A bolt pulls two nylon jaws together with 40 kN to clamp a pair of cables, and this part spreads that force over the back of a jaw. It lies in a recess 66 mm long across the cables and 44 mm wide, between small nylon ribs that stand 61.6 and 43.1 mm apart, on a floor that peaks 26.5 mm above the jaw's parting plane and falls 5° to each side. Copper bars under the floor share the bending and leave this part about 190 N m. On top bears a flat washer, 35 to 38 mm across. When the cables differ, the jaw must rock 5° either way under that washer, about a point on the parting plane, without shifting the load sideways. A nut sleeve of 16.5 mm diameter passes through and swings with the bolt. We need 40,000 a year, for outdoor use.

Rocking decides the form: a plate bent to the floor's 5° slopes, with a rounded ridge for the washer to roll on. The top of the ridge is 34 mm above the parting plane, so its radius is 34 mm too; the washer then keeps its height and the load stays on the bolt's axis.

The sleeve swings about 3 mm to each side at that height, so the hole is a slot of 23.5 x 17.2 mm. Beside it remain 26.3 mm of width. At 8 mm thick the section modulus is 26.3 x 8² / 6 = 280 mm³, and 190 N m gives about 680 MPa. That calls for 42CrMo4 hardened to a spring temper, which yields near 1,200.

The plate is pierced, bent and cut off in a progressive die, then hardened and coated black. The slot is punched flat, so the bend flares it slightly. At 62 x 43.5 mm it is 0.4 mm larger each way than the space between the ribs, so they grip it.

CAD program (CadQuery, mm):

```python
"""Pressure plate. Its origin is the sharp peak of its underside."""

from math import cos, radians, sin, tan
import cadquery as cq

SLOPE, RIDGE_R = 5, 34  # the jaw's peaked back, which the plate follows; the ridge is curved about the parting plane, where the jaw rocks
PLATE_L = 62
PLATE_W = 43.5
PLATE_T, PLATE_SLOT = 8, (23.5, 17.2)  # the slot lets the jaw rock 5 degrees either way on unequal cables
PLATE_RISE = PLATE_T / cos(radians(SLOPE))


def lean(z, draft):
    return z * tan(radians(draft))


def fall(x):
    return abs(x) * tan(radians(SLOPE))


end = (PLATE_L / 2, -fall(PLATE_L / 2))
top = (end[0] + PLATE_T * sin(radians(SLOPE)), end[1] + PLATE_T * cos(radians(SLOPE)))
length, width = PLATE_SLOT

profile = (
    cq.Sketch()
    .polygon([(0, 0), end, top, (0, PLATE_RISE), (-top[0], top[1]), (-end[0], end[1]), (0, 0)])
    .vertices(cq.selectors.NearestToPointSelector((0, 0, 0)))
    .fillet(RIDGE_R - PLATE_T)
    .reset()
    .vertices(cq.selectors.NearestToPointSelector((0, PLATE_RISE, 0)))
    .fillet(RIDGE_R)
    .reset()
)
plate = cq.Workplane("XZ").placeSketch(profile).extrude(PLATE_W / 2, both=True)

# the slot is punched flat, so the bend flares it
low, high = -2, PLATE_T
slot = (
    cq.Workplane("XY", origin=(0, 0, low))
    .slot2D(length + 2 * lean(low + fall(length / 2) - PLATE_T / 2, SLOPE), width)
    .workplane(offset=high - low)
    .slot2D(length + 2 * lean(high + fall(length / 2) - PLATE_T / 2, SLOPE), width)
    .loft(combine=False)
)

result = plate.cut(slot)
```
